Water enters an underwater thruster past the blunt end of its 40 mm hub, and a cover is needed there to part the flow and shield the shaft's end from knocks and weed. From the hub's end face, in mm, the hub offers a spigot 37.4 across and 1.5 high, and two bosses of the same height, for 2.9 mm tapping screws, 14 either side of the axis; a 10 mm collar and the shaft stand out 7.5 on the axis, and a 5.5 mm cable leaves parallel to it, 11 away and square to the line of the screws. The inside is flooded with sea water, so no pressure acts across the cover; 1,200 a year.

A smooth, thin shell in such numbers is a plain case for moulding. Polycarbonate takes knocks and sea water.

The outside is nearly half an ellipse, 22 mm long on the 40 mm hub, so the flow meets no corner. The wall is 2.5 mm. The hollow leaves the shaft's end ample room, and its rim slips over the hub's spigot, which centres it.

Screw heads on the curved face would disturb the flow. Each sits instead at the bottom of a 6.2 mm well, on a 2.5 mm floor that rests on the hub's boss. The wells widen slightly outward and the hollow widens toward the rim, so a mould parted at the rim needs no slides.

The cable's hole is about 6.3 mm at its narrow end. The slack round the cable lets water in and air out.

CAD program (CadQuery, mm):

```python
"""Nose cone. z = 0 at its rim, z toward the tip."""

import math

import cadquery as cq

CLEAR = {2.2: 2.4, 2.5: 2.9, 3: 3.4, 4: 4.5, 5: 5.5, 6: 6.6}
HUB_R, WALL = 20, 2.5
SPIGOT_R = 18.7
SPIGOT_H = 1.5
NOSE_L = 22
NOSE_SCREW_R = 14
NOSE_POCKET_D = 6.2
LEAD_R, LEAD_HOLE = 11, 6.2
SIDES = (1, -1)


def cone(bottom_r, top_r, height, x=0, y=0, z=0):
    return cq.Workplane(obj=cq.Solid.makeCone(bottom_r, top_r, height, cq.Vector(x, y, z)))


def nose_body(wall=0):
    """Half an ellipse, its centre 2 below the rim, turned about z."""
    r, h = HUB_R - wall, NOSE_L + 2 - wall
    start = math.asin(2 / h)
    return (
        cq.Workplane("XZ")
        .moveTo(0, 0)
        .lineTo(r * math.cos(start), 0)
        .ellipseArc(r, h, math.degrees(start), 90)
        .close()
        .revolve(360, (0, 0, 0), (0, 1, 0))
    )


def nose_hollow():
    """The room inside the nose cone, round its two screw wells."""
    room = nose_body(WALL)
    for side in SIDES:
        room = room.cut(
            cone(NOSE_POCKET_D / 2 + 1.6, NOSE_POCKET_D / 2 + 2, NOSE_L, y=side * NOSE_SCREW_R)
        )
    return room.union(cone(SPIGOT_R + 0.1, SPIGOT_R, SPIGOT_H))


nose = nose_body().cut(nose_hollow())
for side in SIDES:
    nose = nose.cut(
        cone(
            NOSE_POCKET_D / 2,
            NOSE_POCKET_D / 2 + 0.3,
            NOSE_L,
            y=side * NOSE_SCREW_R,
            z=SPIGOT_H + WALL,
        )
    )
nose = nose.cut(
    cq.Workplane("XY", origin=(0, 0, SPIGOT_H))
    .pushPoints([(0, side * NOSE_SCREW_R) for side in SIDES])
    .circle(CLEAR[3] / 2)
    .extrude(WALL)
)
nose = nose.cut(cone(LEAD_HOLE / 2 + 0.4, LEAD_HOLE / 2, NOSE_L, x=LEAD_R))

result = nose
```
